In a load port, a stage with a wafer pod slides 70 mm toward the tool. This part carries the slide and its drive inside the table. Datum: the undocked pod's centre, x toward the operator, y across.

- Supports: two upright plates, inner faces 304 mm apart, from x −237 to 207. Each has Ø5 rest pins at x ±195.
- Rails: two, 15 mm wide, at y ±100, from x −150 to 80.
- Cylinder foot: x 104 to 128, y 31 to 73; it pushes with 105 N.
- Stop blocks: y −80 to −24, at x 64 to 76 and −46 to −34. Their bolts end at x 86 and −56 and are set from below.
- Hose hanger: passes down through the part at x −52 to −22, y 18 to 20, and travels 70 mm toward −x.
- Cable tie mount: under the part, held by one M3 screw at x −133, y −70.
- Load: a pod set down with 270 N at the datum.
- 400 a year; clean room.

Rails, cylinder and stops need one flat face, yet hoses and hands must get through it. I mill a plate of 6061, 442 x 304 x 9 mm, faced on both sides and anodised.

It lies on the four rest pins, so they take the weight, and eight M4 screws in its edges only hold the supports against it. At 9 mm thick, 2.5 mm is left on each side of those threads.

The middle window, 184 x 90 mm, lets the hose hanger travel with 18 mm to spare at the docked end. A smaller one lies under the end of the docked stop's bolt. The front window begins 6 mm beyond the other bolt's end, so a key reaches it; a tongue left in that window carries the cylinder's foot.

Half of the 270 N goes to the front rest pins. Beside the front window only two strips 27 mm wide carry it. Where they begin, 103 mm from the pins, they see 135 x 103/(54 x 9²/6) = 19 MPa.

CAD program (CadQuery, mm):

```python
"""Table base; z = 0 is its upper face. Both stops with their switches, the throttle screw at the rod end of the slide's cylinder,
and those of the pod clamp under the stage, are reached from below through its windows."""

import math
import cadquery as cq

SIDES = (-1, 1)
PITCH = {3: 0.5, 4: 0.7, 5: 0.8}


def grid(firsts, seconds):
    return [(a, b) for a in firsts for b in seconds]


def row(count, pitch, middle=0):
    return [middle + (k - (count - 1) / 2) * pitch for k in range(count)]


FACIAL_DATUM = 166  # SEMI E62: docked wafers' axis to the port door
DOCK_TRAVEL = 70
PLATE_FRONT = 16
DOOR_X = 17
STOP_X = (8, 20)
WAFER_X = DOOR_X + FACIAL_DATUM + DOCK_TRAVEL
BASE_T = 9
BASE_HALF = 152
BASE_NOSE = 207
SUPPORT_T = 12
TABLE_ROOT = PLATE_FRONT - WAFER_X
BASE_SCREW_D, BASE_SCREW_L = 4, 20
DOCK_RAIL_Y = 100
DOCK_Y = 52
LUG_X, LUG_T = 50, 12
DOCK_REACH = 38
FLOATING_L = 18
DOCK_CYLINDER_X = LUG_X + LUG_T / 2 + FLOATING_L + DOCK_REACH

DOCK_RAIL_HOLES = grid(row(6, 40, -DOCK_TRAVEL / 2), (-DOCK_RAIL_Y, DOCK_RAIL_Y))
DOCK_STOP_HOLES = grid(
    (LUG_X + LUG_T / 2 + sum(STOP_X) / 2, LUG_X - LUG_T / 2 - DOCK_TRAVEL - sum(STOP_X) / 2),
    row(2, 44, -DOCK_Y),
)
DOCK_FOOT_HOLES = grid([DOCK_CYLINDER_X + 10], row(2, 32, DOCK_Y))
TIE_HOLES = [(120 - WAFER_X, -70)]


def span(size, middle=0):
    return (middle - size / 2, middle + size / 2)


def plate(u, v):
    """The plate between the two values of x and of y, as thick as the base."""
    return (
        cq.Workplane("XY")
        .moveTo(sum(u) / 2, sum(v) / 2)
        .rect(u[1] - u[0], v[1] - v[0])
        .extrude(-BASE_T)
    )


edge, front = 125, (92, 197)
windows = [((-215, -162), span(2 * edge)), ((-140, 44), (-12, 78)), ((-110, -50), (-82, -22)),
           (front, (-edge, 24)), (front, (80, edge)), ((134, front[1]), span(2 * edge))]

base = plate((TABLE_ROOT + 2, BASE_NOSE), span(2 * BASE_HALF))
for window in windows:
    base = base.cut(plate(*window).edges("|Z").fillet(8))

# Tapped holes through the base
base = (
    base
    .pushPoints(DOCK_RAIL_HOLES).hole(3)
    .pushPoints(DOCK_STOP_HOLES).hole(5)
    .pushPoints(DOCK_FOOT_HOLES).hole(4)
    .pushPoints(TIE_HOLES).hole(3)
)

# Blind threads in both long sides, each with its core hole
pitch = PITCH[BASE_SCREW_D]
thread_depth = math.ceil(2 * (BASE_SCREW_L - SUPPORT_T + 1.5 * pitch)) / 2
for side in SIDES:
    flank = cq.Workplane("XZ", origin=(-12, side * BASE_HALF, -BASE_T / 2))
    for d, depth in ((BASE_SCREW_D, thread_depth), (BASE_SCREW_D - pitch, thread_depth + 3 * pitch)):
        base = base.cut(flank.rarray(130, 1, 4, 1).circle(d / 2).extrude(side * depth))

result = base
```
